Two gearboxes in a toy, one for its neck and one for its ring feeder, end in the same shaft.

- Datum: the shaft's inner end. Plain moulded bearings of 2.62 mm lie at 0.4 to 1.8 mm and at about 27 to 31.6 mm. A loose gear with the same bore turns on the shaft from 31.7 to 37.3 mm.
- The output gear comes next, starting at 37.5 mm. Its bore is 1.96 mm and 7.65 mm long, and its hub runs in the box's far wall, at about 43.6 mm.
- Outside, a pinion or clutch hub follows, with a 1.96 mm bore, 6.85 mm long.
- Both are pressed on. They must not turn on the shaft, and must stop at the right place by themselves.
- Worst load, from the feeder: 0.08 N m, with 8 N acting sideways 10.4 mm beyond the far wall.
- Greased for life, 95 rpm, 200,000 a year.

Two kinds of fit settle the shape. Where things turn, the shaft is 2.5 mm, which leaves 0.12 mm in the bores. Where things are pressed on, it is 2 mm and knurled. The step between them, at 37.5 mm, is the output gear's stop, and the gear's hub stops the next piece. Nobody has to measure while pressing.

The shaft is 52 mm long: 37.5 thick and 14.5 thin. Both ends have a 0.3 mm lead-in, so they start straight in their bores.

The thin end decides the material. Bending at the wall is 8 N x 10.4 mm = 83 N mm, or 32 x 83 / (pi x 2^3) = 106 MPa. Twisting by 0.08 N m adds 51 MPa of shear. Mild steel takes both without hardening.

At 200,000 a year the shaft is cold-headed from wire, which forms the step without cutting, then knurled and nickel-plated against rust.

The model, in FreeCAD:

```python
"""Output shaft."""

import FreeCAD as App
import Part
from FreeCAD import Vector

GEAR_STEP = 2.9
FIRST_GEAR = 1.8
OUTPUT_GEAR_Z = FIRST_GEAR + 3 * GEAR_STEP
SHAFT_D = 2.5
END_D = 2
LEAD_IN = 0.3
HUB_END = 0.85
BOX_Z = (-26.6, 17.3)
AXLE_Z, OUTPUT_Z = (sum(BOX_Z) / 2 - 29, sum(BOX_Z) / 2 + 29), (BOX_Z[0] - 0.4, 25)
HUB_Z = (BOX_Z[0] - HUB_END, BOX_Z[1] + HUB_END)  # where the pieces outside a gearbox stop; like BOX_Z, counted from a zero that lies 27 mm up the output shaft
ROLLER_X = 11
ROLLER_PIN_L = 32


def shaft_profile(length, body):
    """(radius, height) of a shaft that has its full size between the heights body, and thin ends beyond, whose knurls aren't drawn."""
    r, end, (low, high) = SHAFT_D / 2, END_D / 2, body
    first = [(end - LEAD_IN, 0), (end, LEAD_IN), (end, low), (r, low)] if low else [(r - LEAD_IN, 0), (r, LEAD_IN)]
    return [(0, 0), *first, (r, high), (end, high), (end, length - LEAD_IN), (end - LEAD_IN, length), (0, length)]


SHAFTS = {  # length, and the heights between which it is thick; axle and roller are other shafts of the toy
    "axle": (AXLE_Z[1] - AXLE_Z[0], (HUB_Z[0] - AXLE_Z[0], OUTPUT_GEAR_Z - AXLE_Z[0])),
    "output": (OUTPUT_Z[1] - OUTPUT_Z[0], (0, OUTPUT_GEAR_Z - OUTPUT_Z[0])),
    "roller": (ROLLER_PIN_L, (ROLLER_PIN_L / 2 - ROLLER_X, ROLLER_PIN_L / 2 + ROLLER_X)),
}
kind = "output"

points = [Vector(r, 0, z) for r, z in shaft_profile(*SHAFTS[kind])]
profile = Part.Face(Part.makePolygon(points + points[:1]))
shaft = profile.revolve(Vector(0, 0, 0), Vector(0, 0, 1), 360)

result = shaft
Part.show(result)
```
